We need a wall across the chassis of a rack-carrying robot, just ahead of its drive wheels. Sizes are from the centre line (y) and the floor (z).

It stands on the floor plate, whose top is at z 31, and crosses two 12 mm webs with inner faces at y ±120. These are slotted from below up to z 70. The bearers of the wheel arms' hinges, 10 mm thick, end on its front face at y ±271, from z 31 to 74. Each may push up with 3.5 kN when a full load lies off centre and the robot brakes.

The wheel arms swing beside it, between y 287 and 307. When the robot is jacked up they must land on steel at z 56, with about 0.9 kN each. Lift rods pass above z 140. With the lift down, the turntable's motor hangs over the middle of the wall, within y ±30, down to z 119. Two 4 mm camera leads run through the wall at y ±4, z 52. All neighbours are S355. 2,000 a year.

The wall joins welded S355 neighbours, so it is the same steel, laser-cut flat from 10 mm plate. Laser cutting gives the whole outline at once, and no bend is needed.

Two slots from the top, down to z 69.4, halve it into the webs, so the parts hold each other upright for welding. The slot leaves 38.4 mm of height. A bearer pushes 139 mm outside it: 3.5 kN x 139 mm = 487 Nm, or about 198 MPa in that strip alone, before welds and floor plate help.

The top is at z 108 in the middle, 11 mm under the lowered motor, and slopes to 88 near the bearers, where less depth is needed. At y 283 the wall drops to a ledge at z 56 that runs out to y 307. This leaves 4 mm beside the swinging arm and puts steel under its full thickness. Five 44 mm holes lighten the wall, and the middle one lets the camera leads through.

The part in build123d (millimetres):

```python
"""Cross wall. Lies flat: x across the robot, y up. It carries the inner hinge bearers, and ends in a ledge on which a drive arm stops."""

from build123d import *

CLEARANCE = 25
SIDES = (1, -1)  # right (+y), left (-y)
FLOOR_T = 6
PLATE_T = 10
FLOOR = CLEARANCE + FLOOR_T
WEB_Y = 120
WEB_T = 12
WEB_OUT = WEB_Y + WEB_T
CROSS_TOP = 108
HALVING_Z = 70
SLOT_PLAY = 0.6
ARM_Y = 287
ARM_T = 20
HINGE = (-200, 60)
BEARER_EYE = 28
LEDGE_Z = 56
DECK_Z = 160


def figure(*corners):
    """A polygon as a sketch; a third number rounds that corner."""
    twice_area = sum(a[0] * b[1] - b[0] * a[1] for a, b in zip(corners, corners[1:] + corners[:1]))
    with BuildSketch() as flat:
        Polygon(*[c[:2] for c in (corners if twice_area > 0 else corners[::-1])], align=None)
        for x, y, radius in (c for c in corners if len(c) == 3):
            fillet(flat.vertices().sort_by_distance((x, y, 0))[0], radius)
    return flat.sketch


def both_ways(*corners):
    """The same from one half, mirrored left to right."""
    return figure(*corners, *[(-c[0], *c[1:]) for c in corners[::-1] if c[0]])


def oblong(x0, x1, y0, y1, radius=0):
    return figure(*[(x, y, radius) if radius else (x, y) for x, y in ((x0, y0), (x1, y0), (x1, y1), (x0, y1))])


def rods(diameter, z0, z1, places=((0, 0),), mode=Mode.ADD):
    with Locations(*[(x, y, (z0 + z1) / 2) for x, y in places]):
        Cylinder(diameter / 2, abs(z1 - z0), mode=mode)


def holes(diameter, z0, z1, places=((0, 0),)):
    rods(diameter, z0, z1, places, Mode.SUBTRACT)


def web_slots():
    """Where a wall is halved into the two webs."""
    return [oblong(s * WEB_Y, s * (WEB_OUT + SLOT_PLAY), HALVING_Z - SLOT_PLAY, DECK_Z) for s in SIDES]


tip, neck = ARM_Y + ARM_T, ARM_Y - 4
with BuildPart() as wall:
    with BuildSketch():
        add(both_ways((tip, FLOOR), (tip, LEDGE_Z, 2), (neck, LEDGE_Z, 4), (neck, HINGE[1] + BEARER_EYE, 6), (WEB_OUT + 40, CROSS_TOP, 40)))
        add(web_slots(), mode=Mode.SUBTRACT)
    extrude(amount=PLATE_T)
    holes(44, 0, PLATE_T, [(y, 64) for y in (-175, -70, 0, 70, 175)])

result = wall.part
```
